When an air slide retracts, its moving end plate must land softly on the flat face of the fixed body. The bumper that does this snaps into a 3 mm hole through a 1.5 mm wall of the plate; on the body's side is a pocket 8 mm across and 1.5 mm deep, behind the wall a recess 6.5 mm across and 5 mm deep, and at contact the body's face is 3 mm from the wall. Each stop brings 0.055 J while the air still pulls with 119 N, and other parts meet after 1.1 mm more; it works at -10 to 60 °C, 6,000 a year.

An elastomer takes the blow in under 1 mm and comes back each time, so I mould the bumper in TPU of 95 Shore A. The head is 7 mm across and 3 mm thick, half of it sunk in the pocket, with 0.5 mm all round to bulge into.

I expect 0.6 mm of squeeze and 420 N: ½ × 420 N × 0.6 mm is 0.126 J, which covers 0.055 J plus 119 N over 0.6 mm. That leaves 0.5 mm before other parts meet, and it has to be tested.

The stem is 3.1 mm, a light press in its hole. Behind the wall a barb springs out to 3.8 mm and tapers to 2.6 mm, so it starts into the hole by hand. The tool parts along the axis, because the barb would lock in a mould that opened endways.

The model, in FreeCAD:

```python
"""End bumper."""

import FreeCAD as App
import Part
from FreeCAD import Vector

lead_in = 0.3
edge_break = 0.2
body_y = 9.5
buffer_sink, buffer_hole_d = 5, 3
buffer_d = 7
buffer_t = 3
stem_press, barb_h, barb_l, barb_play = 0.1, 0.4, 1.5, 0.1  # the bumper snaps into its hole
buffer_y = body_y - buffer_t
head_d = buffer_d
head_h = buffer_t
hole_d = buffer_hole_d
wall = buffer_y - buffer_sink

head = Part.makeCylinder(head_d / 2, head_h)
top_edges = [e for e in head.Edges if e.CenterOfMass.z > head_h - 0.01]
head = head.makeChamfer(lead_in, top_edges)

stem_l = wall + barb_play
stem = Part.makeCylinder((hole_d + stem_press) / 2, stem_l, Vector(0, 0, -stem_l))
barb = Part.makeCone(hole_d / 2 - edge_break, hole_d / 2 + barb_h, barb_l,
                     Vector(0, 0, -stem_l - barb_l))

bumper = head.fuse([stem, barb]).removeSplitter()

result = bumper
Part.show(result)
```
